This part hangs a turntable and its drive from a tilting reducer. The datum is the point where the two axes cross. The reducer's output, 118 mm across with six M10 threads on an 86 mm circle and a 10 mm pin, faces it from 173 mm behind; a fixed beam lies 5 mm further back, with a groove 16 mm deep in which the stop's lug runs. The turntable's drive needs a level seat 61 mm below, with six M8 screws and two 6 mm pins on a 178 mm circle, and its 108 mm square motor hangs through with its centre 75 mm to the right and 103 mm forward. The faceplate turns 113 mm above. A junction box, 84 × 88 mm, sits upright 120 mm to the left on two M5 screws, and a clip under the shelf holds the motor's leads with another. Both axes are set to zero with a 3.5 mm gauge, which needs a hole 160 mm behind the datum. A die of 100 kg and about 50 kg of drive and table tilt by ±105°, with a peak of 500 N m, and a stop at 86 mm radius must end the tilt. 40 a year.

An upright wall and a shelf at right angles, stiff and free of weld distortion, make a good iron casting at 40 a year. It is drafted by 1.2° and machined only at its seats.

The wall is 152 mm wide and about 25 mm thick, with an arched top at 72 mm, well below the faceplate. The weight, 163 mm from the wall's middle, bends it by 150 × 9.81 × 0.163 = 240 N m, or 240,000 / (152 × 25² / 6) = 15 MPa, which is low for iron. Two gussets stiffen the corner to the shelf. A lower wall on the left, up to 46 mm, carries the junction box.

The shelf is 22 mm thick and tapped through for the drive's M8 screws. Its front right corner is left out, 5 mm clear of the motor. A 3 mm recess centres the wall on the reducer, and six countersunk M10 screws hold it. An M16 thread at 86 mm radius takes the stop's lug, which meets 500 / 0.086 = 5.8 kN.

The part in CadQuery (millimetres):

```python
"""Cradle."""

import math
import cadquery as cq

DRAFT, STOCK = 1.2, 3  # sand castings: degrees, and what is left to machine
PITCH = {3: 0.5, 4: 0.7, 5: 0.8, 6: 1, 8: 1.25, 10: 1.5, 12: 1.75, 16: 2}
TAP_DRILL = {3: 2.5, 4: 3.3, 5: 4.2, 6: 5, 8: 6.8, 10: 8.5, 12: 10.2, 16: 14}
CLEAR = {3: 3.4, 4: 4.5, 5: 5.5, 6: 6.6, 8: 9, 10: 11, 12: 13.5, 16: 17.5}
LEAD_IN, SUNK_HEAD = 0.5, 2.24  # ISO 10642: the head is so many diameters across
DOWEL_D, DOWEL_L = 10, 24  # the pin that clocks the cradle on the tilting reducer's output
GAUGE_D, GAUGE_DEPTH = 3.5, 6  # each axis has a pair of gauge holes, which take the mastering gauge at one angle only
OUT_D, OUT_PCD, OUT_SCREW, OUT_N = 118, 86, 10, 6  # the tilting reducer's output
BELT_SKEW = 36
GEAR_PLATE_T = 20
BELT_CASE_T = 34
PLATE_PCD, PLATE_SCREW_ANGLES, PLATE_DOWEL_ANGLES = 178, (45, 99, 153, -153, -99, -45), (72, -126)
TABLE_SEAT = -7
SHELF_T = 22
CRADLE_FACE = -176
CRADLE_SIDE = -120
TILT_LUG_R = 86
TILT_LUG_ANGLE = -54
TABLE_GAUGE_R = 160
CRADLE_TOP = 72
CRADLE_CLIP = (-58, 56)


def polar(r, angle):
    return r * math.cos(math.radians(angle)), r * math.sin(math.radians(angle))


def shape(points):
    """A sketch with rounded corners; a third number rounds that corner."""
    sketch = cq.Sketch().polygon([p[:2] for p in points + points[:1]])
    for x, y, r in [p for p in points if len(p) > 2]:
        sketch = sketch.vertices(cq.selectors.NearestToPointSelector((x, y, 0))).fillet(r).reset()
    return sketch


def oblong(x0, x1, y0, y1):
    return [(x0, y0), (x1, y0), (x1, y1), (x0, y1)]


def turned(points, origin):
    """Revolves (radius, y) about the line along y through the origin."""
    return cq.Workplane("XY", origin=origin).polyline(points).close().revolve(360, (0, 0, 0), (0, 1, 0))


def drilled(plane, origin, d, depth, points=((0, 0),)):
    """Holes sunk against the plane's normal."""
    return cq.Workplane(plane, origin=origin).pushPoints(list(points)).circle(d / 2).extrude(-depth)


def tapped(plane, origin, d, depth, points=((0, 0),)):
    thread = drilled(plane, origin, d, depth, points)
    return thread.union(drilled(plane, origin, TAP_DRILL[d], depth + 2.5 * PITCH[d], points))


TILT_CLOCKING = 30
SHELF_TOP = TABLE_SEAT - GEAR_PLATE_T - BELT_CASE_T
SHELF_BOTTOM = SHELF_TOP - SHELF_T
CRADLE_WALL = 26


def drafted(points, height):
    """A cast block that narrows upwards from the shelf's underside."""
    return cq.Workplane("XY", origin=(0, 0, SHELF_BOTTOM)).placeSketch(shape(points)).extrude(height, taper=DRAFT)


def cradle_casting():
    """A shelf for the table's drive, hung from the tilt reducer."""
    face, side, height = CRADLE_FACE - STOCK - 3, CRADLE_SIDE - STOCK - 2, SHELF_T - SHELF_TOP
    shelf = drafted(
        [
            (-76, face), (76, face), (76, -120, 20), (102, -60, 40), (102, 44, 8), (16, 44, 8),
            (16, 102, 8), (-50, 102, 40), (side, 34), (side, -74), (-76, -120, 20),
        ],
        SHELF_T + STOCK,
    )
    box_wall = drafted(oblong(side, -103, -74, 34), height + 46)
    arch = (
        cq.Workplane("XZ")
        .placeSketch(shape([(-76, -100), (76, -100), (76, CRADLE_TOP, 72), (-76, CRADLE_TOP, 72)]))
        .extrude(200)
    )
    wall = drafted(oblong(-76, 76, face, CRADLE_FACE + CRADLE_WALL + 1), height + 80).intersect(arch)
    casting = shelf.union(box_wall).union(wall)
    for x in (-68, 68):  # gussets
        gusset = (
            cq.Workplane("XY", origin=(x, -124, SHELF_TOP))
            .rect(12, 64)
            .workplane(offset=-SHELF_TOP)
            .center(0, -28.5)
            .rect(8, 7)
            .loft()
        )
        casting = casting.union(gusset)
    return casting


def cradle_bolts():
    """On the wall's inner face, which leans by its draft."""
    places = []
    for k in range(OUT_N):
        x, z = polar(OUT_PCD / 2, k * 360 / OUT_N)
        lean = (z - SHELF_BOTTOM) * math.tan(math.radians(DRAFT))
        places.append((x, CRADLE_FACE + CRADLE_WALL + 1 - lean, z))
    return places


def make_cradle():
    machined = (
        cq.Workplane("XY")
        .box(320, 376, 400, centered=(False, False, True))
        .translate((CRADLE_SIDE, CRADLE_FACE, 0))
    )
    cradle = cradle_casting().intersect(machined)
    pocket = (
        cq.Workplane("XY", origin=(0, 0, SHELF_TOP))
        .placeSketch(shape([(-101.5, -101.5, 100), (120, -101.5, 10), (120, 120), (-101.5, 120)]))
        .extrude(STOCK + 30)
    )
    cradle = cradle.cut(pocket)

    # a bore with a lead-in for the reducer's output
    r = OUT_D / 2
    cradle = cradle.cut(
        turned([(0, 0), (r + LEAD_IN, 0), (r, LEAD_IN), (r, 3), (0, 3)], (0, CRADLE_FACE, 0))
    )
    r, head = CLEAR[OUT_SCREW] / 2, SUNK_HEAD * OUT_SCREW / 2
    for place in cradle_bolts():
        cradle = cradle.cut(turned([(0, 1), (head + 1, 1), (r, r - head), (r, -30), (0, -30)], place))

    turn = 90 - BELT_SKEW
    plate_screws = [polar(PLATE_PCD / 2, a + turn) for a in PLATE_SCREW_ANGLES]
    plate_dowels = [polar(PLATE_PCD / 2, a + turn) for a in PLATE_DOWEL_ANGLES]
    cradle = cradle.cut(drilled("XY", (0, 0, SHELF_TOP), 8, SHELF_T, plate_screws))
    cradle = cradle.cut(drilled("XY", (0, 0, SHELF_TOP), 6, 13, plate_dowels))

    cradle = cradle.cut(tapped("ZY", (CRADLE_SIDE, -20, 2), 5, 9, [(-30, -30), (30, 30)]))
    cradle = cradle.cut(tapped("YX", (*CRADLE_CLIP, SHELF_BOTTOM), 5, 10))
    x, z = polar(TILT_LUG_R, TILT_LUG_ANGLE)
    cradle = cradle.cut(tapped("XZ", (x, CRADLE_FACE, z), 16, 33))
    # the dowel is between two of the reducer's screws
    x, z = polar(OUT_PCD / 2, -TILT_CLOCKING)
    cradle = cradle.cut(drilled("XZ", (x, CRADLE_FACE + 3, z), DOWEL_D, DOWEL_L / 2 + 1))
    # tilt and turn
    return cradle.cut(drilled("XY", (0, -TABLE_GAUGE_R, CRADLE_TOP + 0.5), GAUGE_D, GAUGE_DEPTH + 0.5))


result = make_cradle()
```
